- Back half of a pipette's housing, with piston drive, lock and dispense key. 8,000 a year.
- Sizes in mm: x from the head end, y back from the grip's front. Body 29.4 to 33 wide, back at y 43.
- Front half: joint at y 20.5, to x 173. Screws at x 4.8 (centre), 107 and 157 (±12).
- Motor block: plate x 36 to 38.3, y 23 to 30.5, out to ±13.9. Thrust: 45 N both ways, y 26. Screws at x 41, ±11.5.
- Dispense key: 26 × 12, centre x 67.5. Hinge pins 3.2 thick at x 105, y 38.7.
- Key's board: back face y 37, screws x 50.2 and 83.5.
- Lock, raised: slider 11.6 wide, wings ending at x 137.5, sprung noses at x 111, knob neck 7.9 wide from x 152. It moves down 14.
- A 7.5 piston collar enters below.
- Syringe stop: top x 170.2, to y 37.1; lifted by 45 N.
- Wiped with isopropanol.

The shell has to hold a drive, a lock and a hinged key, so I made it a trough that takes the drive, the key and the lock's slider from its open side. Every rib and boss points that way, and it leaves the injection mould without slides. It is PC-ABS with 1.8 mm walls and sides drafted by 1°.

- **Thrust:** ribs stand on both sides of the motor plate. The upper pair reaches y 23, across the screw's line, and faces the plate over 2 × 2.5 × 7.5 = 37.5 mm². At 45 N that is 1.2 N/mm² on average, and it relieves the two screws.
- **Key hinge:** the pins lie in 3.4 mm slots, open to the front. The board closes them with 0.1 mm to spare, so no clip is needed.
- **Lock:** the noses click over either end of a ridge 12.9 mm long. Two guide ribs stop the wings after 14 mm.
- **Slot:** 8.3 mm wide and open at the lower end, it passes the knob's neck and the piston collar.
- **Joint:** a 0.9 mm lip reaches into the front half and lines the two up.

The part in CadQuery (millimetres):

```python
"""Rear shell. A trough that carries the drive and the step key, and guides the lock."""

import math
import cadquery as cq

LENGTH = 180
DEPTH = 43
HEAD_W = 33
GRIP_W = 32
REAR_R = 11
EDGE_R = 2
WALL, DRAFT, RIB_DRAFT = 1.8, 1, 0.6
SEAM = 20.5
SEAM_GAP = 0.25
SEAM_R = 11
SKIRT_X = 173.3
LIP_Y, LIP_END = 19.2, 160  # lap joint of the shells
ROWS = [  # x, half width, front, and the front corner's depth and width; of the front, this half keeps only the joint's lip
    *[(x, HEAD_W / 2, -30, 17, 9) for x in range(-3, 50, 6)],
    (50, HEAD_W / 2, -29, 17, 9), (54, HEAD_W / 2, -27.5, 17, 9), (57, HEAD_W / 2, -25.5, 17, 9.5), (60, HEAD_W / 2, -22.5, 17, 10),
    (63, HEAD_W / 2, -18.5, 17, 10), (65.5, HEAD_W / 2, -14, 16.5, 10), (67.5, 16.4, -9.5, 15.5, 10), (69, 16.1, -6, 14, 10),
    (71.5, 15.7, -3, 12.5, 10), (75, 15.2, -1, 11, 10), (79, 14.9, -0.1, 10, 10), (83, 14.7, 0, 10, 10), (87, 14.7, 0, 10, 10),
    (91, 15, 0, 10, 10), (95, 15.4, 0, 10, 10), (99, 15.9, 0, 10, 10), (103, GRIP_W / 2, 0, 10, 10)]
SIDES = (1, -1)
SCREW_D = 2
PILOT = 1.6
CLEAR = 2.2
BOSS_D = 4.2
UNDER_HEAD = 1.6
CASE_SCREWS, TOP_SCREW_X = [(x, s * 12) for x in (107, 157) for s in SIDES], 4.8
AXIS_Y = 26
ABUTMENT_T = 2.3
PRONG_END = 37.6
STEM_SLOT = 8.3
ABUTMENT_X = SKIRT_X - ABUTMENT_T
CODE_T = 0.8
BLOCK_X = 36
BLOCK_T = 2.3
EAR_Z = 13.9
EAR_T = 2
BLOCK_SCREWS = [(41, s * 11.5) for s in SIDES]
LOCK_TRAVEL = 14
GATE_X = 152
SLIDER_W = 11.6
CAM_END = 137.5
DETENT_X = 111
DETENT_Z = 1.3
DETENT_RISE = 0.7
STEP_X = 67.5
STEP_L = 26
STEP_W = 12
STEP_PIVOT = (105, 38.7)
STEP_PIN = 3.2
STEP_ARM_Z = 3.9
STEP_ARM_W = 3
STRIP_Y = 37
STRIP_SCREWS = (50.2, 83.5)


def tan(degrees):
    return math.tan(math.radians(degrees))


def across(points, width=50):
    """A side profile (x, y), drawn out across the body."""
    return cq.Workplane("XY").polyline(points).close().extrude(width / 2, both=True)


def rib(x0, x1, z, width, tip, root, draft=RIB_DRAFT):
    """A block along Y that has its sizes at the tip and grows toward its root."""
    high = abs(root - tip)
    grow = high * tan(draft)
    wedge = cq.Solid.makeWedge(x1 - x0, high, width, -grow, -grow, x1 - x0 + grow, width + grow, cq.Vector(0, 0, -width / 2))
    if root < tip:
        wedge = wedge.rotate(cq.Vector(0, 0, 0), cq.Vector(1, 0, 0), 180)
    return wedge.translate(cq.Vector(x0, tip, z))


def post(x, z, d, tip, root, draft=RIB_DRAFT):
    """The same, round; without draft, a hole."""
    high, start, way = abs(root - tip), cq.Vector(x, tip, z), cq.Vector(0, root - tip, 0)
    if draft:
        return cq.Solid.makeCone(d / 2, d / 2 + high * tan(draft), high, start, way)
    return cq.Solid.makeCylinder(d / 2, high, start, way)


def side_boss(x, z, tip, root):
    """A screw boss that is joined fully to the side wall."""
    return [post(x, z, 2 * SCREW_D, tip, root), rib(x - 1.5, x + 1.5, z * 1.2, 3, tip, root)]


def round_corner(start, corner, end):
    """A nearly elliptic quarter turn between two sides."""
    pull = 0.5536
    return cq.Edge.makeBezier([start, start + (corner - start) * pull, end + (corner - end) * pull, end])


def section(x, half, front, deep, wide, rear, radius):
    """The outline across the body: round corners, and sides that lean in from the seam."""
    edges, widest = [], SEAM + 0.1
    for s in SIDES:
        def point(y, inward=0):
            return cq.Vector(x, y, s * (half - tan(DRAFT) * abs(y - widest) - inward))
        corners = [point(front, wide), point(front), point(front + deep)], [point(rear - radius), point(rear), point(rear, radius)]
        edges += [round_corner(*corner) for corner in corners]
        edges += [cq.Edge.makeLine(corners[0][2], point(widest)), cq.Edge.makeLine(point(widest), corners[1][0])]
    edges += [cq.Edge.makeLine(p, cq.Vector(x, p.y, -p.z)) for p in (corners[0][0], corners[1][2])]
    return cq.Wire.assembleEdges(edges)


def hull(under=0):
    """The body's skin, or the surface that lies so far under it."""
    wires = []
    for k, (x, half, front, deep, wide) in enumerate(ROWS):
        a, b = ROWS[max(k - 1, 0)], ROWS[min(k + 1, len(ROWS) - 1)]
        slope = math.atan2(b[2] - a[2], b[0] - a[0])
        radius = REAR_R + 2 * half - GRIP_W  # keeps the back's edge straight past the waist
        wires.append(section(x - under * math.sin(slope), half - under, front + under * math.cos(slope), deep - under, wide - under, DEPTH - under, radius - under))
    grip = cq.Solid.extrudeLinear(wires[-1], [], cq.Vector(LENGTH + 2 - ROWS[-1][0], 0, 0))
    return cq.Workplane(obj=cq.Solid.makeLoft(wires).fuse(grip))


def lap(under, end, y):
    """What lies inside the lap joint."""
    inside = hull(under).intersect(across([(under, LIP_Y), (end, LIP_Y), (end, y), (under, y)]))
    return inside.faces("<X").edges().filter(lambda e: abs(e.Center().z) > 10).fillet(EDGE_R - under)


def behind_seam(gap=0):
    """All that lies on the rear shell's side of the seam."""
    zone = across([(-9, SEAM + gap), (SKIRT_X - 0.6 - gap, SEAM + gap), (SKIRT_X + 1 - gap, 60), (-9, 60)])
    return zone.edges(cq.selectors.NearestToPointSelector((SKIRT_X, SEAM, 0))).fillet(SEAM_R - gap)


def top_screw_well():
    return post(TOP_SCREW_X, 0, BOSS_D, LIP_Y + UNDER_HEAD, DEPTH + 1)


back, fork, (pivot_x, pivot_y) = DEPTH - WALL, STEP_PIN / 2 + 0.1, STEP_PIVOT

room = hull(WALL).intersect(across([(WALL - 0.05, LIP_Y - 1), (LENGTH, LIP_Y - 1), (LENGTH, DEPTH), (WALL + 0.4, DEPTH)]))
inside = [post(TOP_SCREW_X, 0, BOSS_D + 2.6, LIP_Y - 2, DEPTH), *[post(x, 0, BOSS_D, STRIP_Y, DEPTH) for x in STRIP_SCREWS]]
inside += [shape for x, z in CASE_SCREWS for shape in side_boss(x, z, LIP_Y - 2, DEPTH)]
inside += [shape for x, z in BLOCK_SCREWS for shape in side_boss(x, z, AXIS_Y + EAR_T / 2, DEPTH)]
for s in SIDES:
    inside += [rib(BLOCK_X - 1.3, BLOCK_X - 0.12, s * EAR_Z, 5, AXIS_Y - 3, DEPTH),  # groove that takes the motor block's thrust, level with the screw
               rib(BLOCK_X + BLOCK_T + 0.12, BLOCK_X + BLOCK_T + 1.8, s * EAR_Z, 5, AXIS_Y + EAR_T / 2 + 0.3, DEPTH),
               rib(pivot_x - 2.9, pivot_x + 3, s * (STEP_ARM_Z + STEP_ARM_W / 2 + 0.9), 1.3, STRIP_Y, DEPTH),  # bearing of the step key
               rib(CAM_END + LOCK_TRAVEL, ABUTMENT_X - 2, s * (SLIDER_W / 2 + 0.8), 1.2, back - 3.2, DEPTH),  # guide and stop of the lock
               rib(ABUTMENT_X - CODE_T - 1.3, ABUTMENT_X - CODE_T - 0.08, s * 12.1, 10, PRONG_END - 3.1, DEPTH)]  # backs the abutment while filling
for shape in inside:
    room = room.cut(shape)
ridge = (  # the lock's detent clicks over either end of this ridge
    cq.Workplane("XZ", origin=(DETENT_X + LOCK_TRAVEL / 2, back - 2.2, 0))
    .rect(LOCK_TRAVEL - 1.1, 2 * DETENT_Z)
    .extrude(-3)
    .edges("|Y")
    .chamfer(DETENT_RISE + 0.1)
)
room = room.cut(ridge)

shell = (
    hull()
    .intersect(behind_seam(SEAM_GAP))
    .intersect(across([(0, SEAM), (LENGTH, SEAM), (LENGTH, 50), (0.5, 50)]))
)
shell = shell.faces("<X").edges().filter(lambda e: e.Center().y > SEAM + 1).fillet(EDGE_R)
shell = shell.union(lap(WALL / 2, LIP_END, SEAM + 1)).cut(room)

holes = [top_screw_well(), post(TOP_SCREW_X, 0, CLEAR, LIP_Y - 1, DEPTH, 0)]
holes += [post(x, z, PILOT - 0.2, 32, LIP_Y - 1) for x, z in CASE_SCREWS] + [post(x, 0, PILOT, STRIP_Y - 1, DEPTH - 1.1, 0) for x in STRIP_SCREWS]
holes += [post(x, z, PILOT - 0.15, 34, AXIS_Y) for x, z in BLOCK_SCREWS]
holes += [rib(pivot_x - fork, pivot_x + fork, 0, 15, STRIP_Y - 1, pivot_y + fork, 0)]
holes += [rib(GATE_X, GATE_X + 30, 0, STEM_SLOT, DEPTH + 1, STRIP_Y - 1, DRAFT)]  # the lock's slot, through which the piston head comes in
for shape in holes:
    shell = shell.cut(shape)

# the step key's window, widest on the inside
high = DEPTH + 2 - STRIP_Y
grow = high * tan(DRAFT)
window = (
    cq.Workplane(cq.Plane((STEP_X, STRIP_Y - 1, 0), (1, 0, 0), (0, 1, 0)))
    .placeSketch(cq.Sketch().rect(STEP_L + 0.6 + 2 * grow, STEP_W + 0.6 + 2 * grow).vertices().fillet(2.3 + grow))
    .extrude(high, taper=DRAFT)
)
result = shell.cut(window)
```
